- Outer tube of the fuse holder in a 15 kV outdoor cutout. It joins two metal end fittings, insulates them from each other and backs the arc-quenching liner while 10 kA is broken.
- Datum: the tube's lower end, on its axis.
- Liner: 17 mm outside, from 0 to 323 mm.
- Lower fitting: 24 mm socket from 0 to 45 mm. Its top face locates on the tube.
- Upper fitting: 24 mm socket from 290 mm to a floor at 323 mm. Its height above the lower fitting matters, because the contact on top engages by only 1.6 mm.
- Cross pins, 3 mm, parallel to the hinge axis: 12.5 mm in front of and behind the tube's axis at 21 mm, and in front at 309 mm.
- Room: 31.5 mm across.
- Loads: 200 N downward, 49 mm in front of the axis near the top; 200 N backward at the same place, 294 mm up, as the holder is pushed shut between its hinge, 15 mm below the datum, and the contact on top, at 357 mm; a short gas blast of unknown peak.
- Rain, frost, sun, -40 to +40 °C.
- 30,000 a year.

The tube must hold gas pressure and insulate, so I wind glass and epoxy directly onto the liner. The resin bonds the two, and the 17 mm bore needs no machining. Paint shields the epoxy from sun.

The free length is 25 mm across, a 4 mm wall. Both ends are turned to 23.8 mm, which leaves 0.1 mm all round for adhesive in the sockets. The lower fitting stops against the shoulder at 45 mm and the upper one on the tube's end at 323 mm, so one turned length of 278 mm sets the holder. The upper shoulder stops at 289.5 mm, 0.5 mm short of its fitting, so that it cannot interfere.

The pins lie across the surface in grooves 0.9 mm deep. They lock the fittings and still leave 2.5 mm of wall over the liner. Drilling tube and fittings together, once bonded, lines up the two halves of each hole.

The stick's pull bends the tube by 200 N x 49 mm = 9.8 N m. At the grooves, with a modulus near 900 mm³, that is about 11 MPa. The closing push, borne by hinge and top contact, bends it by at most 200 N x 309 mm x 63 mm / 372 mm = 10.5 N m, at the upper fitting, or about 12 MPa on the same modulus. The gas blast needs a type test.

The part in FreeCAD (millimetres):

```python
"""Fuse tube. Both ends are turned to fit the ferrules; the lower one's shoulder sets the holder's length."""

import FreeCAD as App
import Part
from FreeCAD import Vector

TUBE_D = 25
SOCKET_D = 24
LINER_D = 17
GLUE_GAP = 0.2
TUBE_LENGTH = 323
LOWER_FERRULE = 45
UPPER_FROM = 290
UPPER_SEAT = TUBE_LENGTH - UPPER_FROM + 0.5
PIN_D = 3
PIN_LENGTH = 24
LOWER_PIN_Z = 21
UPPER_PIN_Z = 309
ACROSS = Vector(0, 1, 0)


def xz(point, y=0):
    return Vector(point[0], y, point[1])


FERRULE_PINS = [(-TUBE_D / 2, LOWER_PIN_Z), (TUBE_D / 2, LOWER_PIN_Z), (TUBE_D / 2, UPPER_PIN_Z)]

tube = Part.makeCylinder((SOCKET_D - GLUE_GAP) / 2, TUBE_LENGTH)
tube = tube.makeChamfer(0.5, [e for e in tube.Edges if isinstance(e.Curve, Part.Circle)])
tube = tube.fuse(
    Part.makeCylinder(TUBE_D / 2, TUBE_LENGTH - LOWER_FERRULE - UPPER_SEAT, Vector(0, 0, LOWER_FERRULE))
).removeSplitter()
tube = tube.cut(Part.makeCylinder(LINER_D / 2, TUBE_LENGTH + 2, Vector(0, 0, -1)))
for point in FERRULE_PINS:
    tube = tube.cut(Part.makeCylinder(PIN_D / 2, PIN_LENGTH, xz(point, -PIN_LENGTH / 2), ACROSS))

result = tube.removeSplitter()
Part.show(result)
```
